An arched cradle has a front plate and, behind it, a gear sector that must stay parallel to it and concentric with it. Five of these parts hold the two 30 mm apart, face to face. Both are 1.9 mm aluminium. Their holes match and lie on a 95 mm radius: two are reamed to 4.0 mm, three are 4.1 mm.

An M3 screw enters from the front and reaches 4.1 mm past the front plate's inner face. Another comes from behind through a spacer and the sector, and reaches 7.1 mm past the sector's near face. The spacer has a spigot too, which enters the sector's hole 0.8 mm deep from behind. Both are tightened to 0.6 N m. Roller rims pass outside at 98.5 mm radius and inside at 78 mm. The drive puts up to 39 N on the sector's teeth. For the year we need 2,000.

The screws only clamp; the parts' position has to come from the holes. So each end of this turned 6061-T6 rod carries a spigot, 3.96 mm in diameter and 0.8 mm long. In the two reamed holes that leaves 0.02 mm all round, which centres the sector. The 4.1 mm holes let the other three follow. At 0.8 mm the spigots stay inside the 1.9 mm sheet, in the sector 0.3 mm short of the spacer's, and never hold the faces apart.

The shoulders are 30 mm apart and 5 mm in diameter. That keeps the rod 1 mm clear of the roller rims. A screw at 0.6 N m clamps with about 0.6 / (0.2 x 3 mm) = 1,000 N. On the 6.4 mm² of shoulder round a 4.1 mm hole that is 156 MPa, below yield in both parts, but a 4.5 mm rod would leave only 2.7 mm² and mark the plate.

Each end has a blind M3 thread, 9.5 mm deep from the spigot's face. The longer screw uses 7.9 mm of it. Both ends are the same, so the rod cannot go in wrongly.

The model, in CadQuery:

```python
"""Standoff."""

import cadquery as cq

M3 = 3
M3_CORE = 2.5
TAP_RUN = 1.5
LEAD_IN = 0.3
CRADLE_Y = 20.5
STANDOFF_D = 5
THREAD_DEPTH = 8
SPIGOT_D = 3.96
SPIGOT_L = 0.8
SPIGOT_LEAD = 0.1
STANDOFF_THREAD = 9.5
SECTOR_Y = 9.5


def turned(*profile):
    """The half section (radius, z) of a round piece, revolved about Z."""
    return cq.Workplane("XZ").polyline(profile).close().revolve(360, (0, 0), (0, 1))


def tapped_end(z, depth=THREAD_DEPTH):
    """A blind M3 hole with its drill point, as a half section from the face at z to the axis."""
    return [(M3 / 2, z), (M3 / 2, z - depth), (M3_CORE / 2, z - depth), (M3_CORE / 2, z - depth - TAP_RUN), (0, z - depth - TAP_RUN - 0.3 * M3_CORE)]


STANDOFF_L = CRADLE_Y + SECTOR_Y


def spigot(shoulder):
    """The half section from the shoulder at that height to the spigot's end."""
    r, end = SPIGOT_D / 2, shoulder + SPIGOT_L
    return [(STANDOFF_D / 2, shoulder), (r, shoulder), (r, end - LEAD_IN), (r - SPIGOT_LEAD, end)]


half = [*spigot(STANDOFF_L / 2), *tapped_end(STANDOFF_L / 2 + SPIGOT_L, STANDOFF_THREAD)]
standoff = turned(*half, *[(x, -z) for x, z in half[::-1]])

result = standoff
```
